The job is a compound gear that must turn round a fixed tower. A 1.5 mm steel pin stands in the tower's top, which is the datum for heights. The tower's radius is 1.9 mm down to −3.6 and 3.5 mm below that. Toward the parallel axis it is cut flat, 1.5 mm from the pin's axis, to let the lowest wheel pass.

On a parallel axis 9.45 mm away lie, from below:
- a wheel of 7.8 mm radius, topping out at −6.3
- the driver, 11 teeth, module 0.3, shift +0.35, from −6.3 to −3.7
- a pinion of 3.7 mm radius, up to 2.5
- the driven wheel, 33 teeth, module 0.45, shift −0.15, addendum 0.7 and dedendum 1.35 modules, from 2.5 to 5.6

Reduce 52:11 at the input and drive the output wheel at 33:9. All teeth are 20°. A fixed boss ends the pin's free length at 5.8, and a wall stands 8.2 mm from the pin. Stall torque here is 77 mN·m. 30,000 a year, greased.

The input mesh lies beside the tower and the output mesh above it. The gear becomes a bell: a 52-tooth wheel at the mouth, a 9-tooth pinion on the crown. Moulding makes that in one piece, with no joint to carry torque.

At stall the small pinion carries 77/2.025 = 38 N, so the material is PA6-GF30. The input wheel is 1.9 mm thick, with its tip at 8.0 mm, inside the wall.

The bell is 4.9 mm in outer radius with a 1.1 mm wall. That leaves 0.3 mm round the tower at the mouth and 0.8 mm to the neighbouring pinion. Its crown stops at 2.1, 0.4 mm under the driven wheel.

The 1.54 mm bore runs from 0.1 to 5.7. This 5.6 mm of guidance lies above the tower, and limits tilt from the wheel hanging below. The gate sits in a well under the wheel, with its stub below the face.

CAD program (build123d, mm):

```python
"""Second gear. A bell over the tower, with the wheel at its mouth and the pinion on its crown.

z = 0 is the wheel's underside, 5.9 mm below the tower's top. DECK, TOWER_TOP and the heights worked from DECK
count from the bottom face of the case instead.
"""

from math import acos, cos, hypot, pi, radians, sin, tan
from build123d import *

DRAFT = 0.5
SLOPE = tan(radians(DRAFT))
INSIDE_R = 0.4
LEAD_IN = 0.3
STUB_SUNK = 0.05  # a gate's stub ends so far below the rim of its well
PRESSURE_ANGLE = 20
FINE_TEETH, LONG_TEETH = (0.45, (1, 1.25), (1, 1.25)), (0.35, (1, 1.25), (1, 1.25))  # contact ratio 1.5
STOUT_TEETH = (0.15, (1.1, 1.05), (0.7, 1.35))  # contact ratio 1.3
MESHES = [(0.3, 12, 51, FINE_TEETH, 0.05), (0.3, 11, 52, LONG_TEETH, 0.04), (0.45, 9, 33, STOUT_TEETH, 0.045), (0.55, 11, 30, STOUT_TEETH, 0.055)]
DECK = 23.1
FLOAT = 0.2  # end float of the gears on each pin, shared among their thrust faces
WHEEL_GAP, CASE_GAP = 2 * FLOAT, 0.3  # from a wheel to the next one, and to what stands still
FIRST_FACE, SECOND_FACE, THIRD_FACE, OUTPUT_FACE = 1.1, 1.9, 3.1, 5.7
FIRST_Z = DECK + CASE_GAP
SECOND_Z = FIRST_Z + FIRST_FACE + WHEEL_GAP
THIRD_Z = SECOND_Z + SECOND_FACE + WHEEL_GAP
THIRD_WHEEL_Z = THIRD_Z + OUTPUT_FACE + WHEEL_GAP
THIRD_TOP = THIRD_WHEEL_Z + THIRD_FACE
SECOND_TOP = THIRD_TOP + 0.1
GEAR_BORE = 1.54  # 0.04 loose on the pin
PIN_BOSS_R = 1.9
TOWER_TOP = 30.8
BELL_R, BELL_WALL = 4.9, 1.1
SECOND_GATE = 5.6
WELL_D, WELL_DEPTH, GATE_D = 2.2, 0.3, 0.8


def level(z):
    return Plane.XY.offset(z)


def polar(radius, angle):
    return radius * cos(angle), radius * sin(angle)


def drafted(plan, height, angle=DRAFT, end_r=0, mode=Mode.ADD):
    """Extrudes a level sketch up or down in the piece being built, its sides leaning in; end_r rounds the far end."""
    for face in plan.faces():
        neutral = Plane(face.center(), z_dir=(0, 0, height))
        with BuildPart() as feature:
            extrude(face, abs(height), dir=neutral.z_dir)
            draft(feature.faces() - feature.faces().filter_by(Plane.XY), neutral, angle)
            if end_r:
                fillet(feature.edges().group_by(Axis.Z)[-1 if height > 0 else 0], end_r)
        add(feature.part, mode=mode)


def turned(*corners):
    """Half section of a round feature, to revolve about Z: corners (radius, z), or (radius, z, fillet)."""
    with BuildSketch(Plane.XZ) as half:
        Polygon(*[corner[:2] for corner in corners], align=None)
        for r, z, *rounding in corners:
            if rounding:
                fillet(half.vertices().sort_by_distance((r, z, 0))[0], *rounding)
    return half.sketch


def discs(z, places, radius):
    with BuildSketch(level(z), mode=Mode.PRIVATE) as plan:
        with Locations(*places):
            Circle(radius)
    return plan.sketch


def teeth(z, mesh, wheel, facing):
    """Involute outline of a mesh's pinion or wheel, with fully rounded roots. A pinion's tooth, or a wheel's gap, points at its mate."""
    module, small, large, (shift, *heights), backlash = mesh
    count, shift = (large, -shift) if wheel else (small, shift)
    addendum, dedendum = heights[wheel]
    pressure, step = radians(PRESSURE_ANGLE), 2 * pi / count
    pitch_r = module * count / 2
    base_r = pitch_r * cos(pressure)
    tip_r, root_r = pitch_r + module * (addendum + shift), pitch_r - module * (dedendum - shift)
    thickness = module * (pi / 2 + 2 * shift * tan(pressure)) - backlash / 2

    def roll(radius):
        return acos(min(base_r / radius, 1))

    def half_angle(radius):
        return thickness / (2 * pitch_r) + tan(pressure) - pressure - (tan(roll(radius)) - roll(radius))

    foot_r = root_r
    for _ in range(8):  # where the root's arc runs into the flank
        gap = step / 2 - half_angle(foot_r)
        lean = gap + roll(foot_r)
        foot_r = root_r / (cos(gap) - sin(gap) * (1 - sin(lean)) / cos(lean))
    arcs = 1 if wheel else 2
    low, high = tan(roll(foot_r)), tan(roll(tip_r))
    flank = [base_r * hypot(1, low + (high - low) * (k / (2 * arcs)) ** 0.75) for k in range(2 * arcs + 1)]
    with BuildSketch(level(z)) as gear:
        with BuildLine():
            for k in range(count):
                middle = radians(facing) + (k + wheel / 2) * step
                rising, falling = ([polar(r, middle + side * half_angle(r)) for r in flank] for side in (-1, 1))
                for side in (rising, falling):
                    for arc in range(arcs):
                        ThreePointArc(*side[2 * arc:2 * arc + 3])
                ThreePointArc(rising[-1], polar(tip_r, middle), falling[-1])
                ThreePointArc(falling[0], polar(root_r, middle + step / 2), polar(flank[0], middle + step - half_angle(flank[0])))
        make_face()
    return gear.sketch


def socket(places, diameter, mouth, floor, lead_in=LEAD_IN):
    """Cuts straight seats with a lead-in into the piece being built."""
    way = 1 if floor > mouth else -1
    r = diameter / 2
    with BuildPart() as cutter:
        revolve(turned((0, mouth), (r + lead_in, mouth), (r, mouth + way * lead_in), (r, floor), (0, floor)), Axis.Z)
    with Locations(*places):
        add(cutter.part, mode=Mode.SUBTRACT)


def gate_well(x, face, floor, diameter, pip_d, crater=0):
    """Sinks a dished well into a level face of the piece being built, and leaves the gate's stub standing in it."""
    way = 1 if floor > face else -1
    r, pip, tip = diameter / 2, pip_d / 2, face + way * STUB_SUNK
    with BuildPart() as cutter:
        revolve(turned((0, face), (r, face), (r - 1.5 * abs(floor - face), floor), (pip + 0.02, floor), (pip, tip), (0, tip + way * crater)), Axis.Z)
    with Locations((x, 0)):
        add(cutter.part, mode=Mode.SUBTRACT)


crown, hub, top = THIRD_WHEEL_Z - WHEEL_GAP - SECOND_Z, TOWER_TOP + FLOAT / 2 - SECOND_Z, SECOND_TOP - SECOND_Z
inside, roof = BELL_R - BELL_WALL, crown - BELL_WALL
with BuildPart() as gear:
    extrude(teeth(0, MESHES[1], True, 180), SECOND_FACE)
    drafted(discs(SECOND_FACE, [(0, 0)], BELL_R), crown - SECOND_FACE, 2 * DRAFT)
    fillet(gear.edges().group_by(Axis.Z)[-1], 0.6)
    extrude(teeth(crown, MESHES[2], False, 180), top - crown)
    revolve(turned((0, 0), (inside + LEAD_IN, 0), (inside, LEAD_IN), (inside - 2 * SLOPE * roof, roof, INSIDE_R), (PIN_BOSS_R, roof, INSIDE_R),
                   (PIN_BOSS_R - 0.1, hub), (0, hub)), Axis.Z, mode=Mode.SUBTRACT)
    socket([(0, 0)], GEAR_BORE, hub, top, 0.15)
    gate_well(SECOND_GATE, 0, WELL_DEPTH, WELL_D, GATE_D)

result = gear.part
```
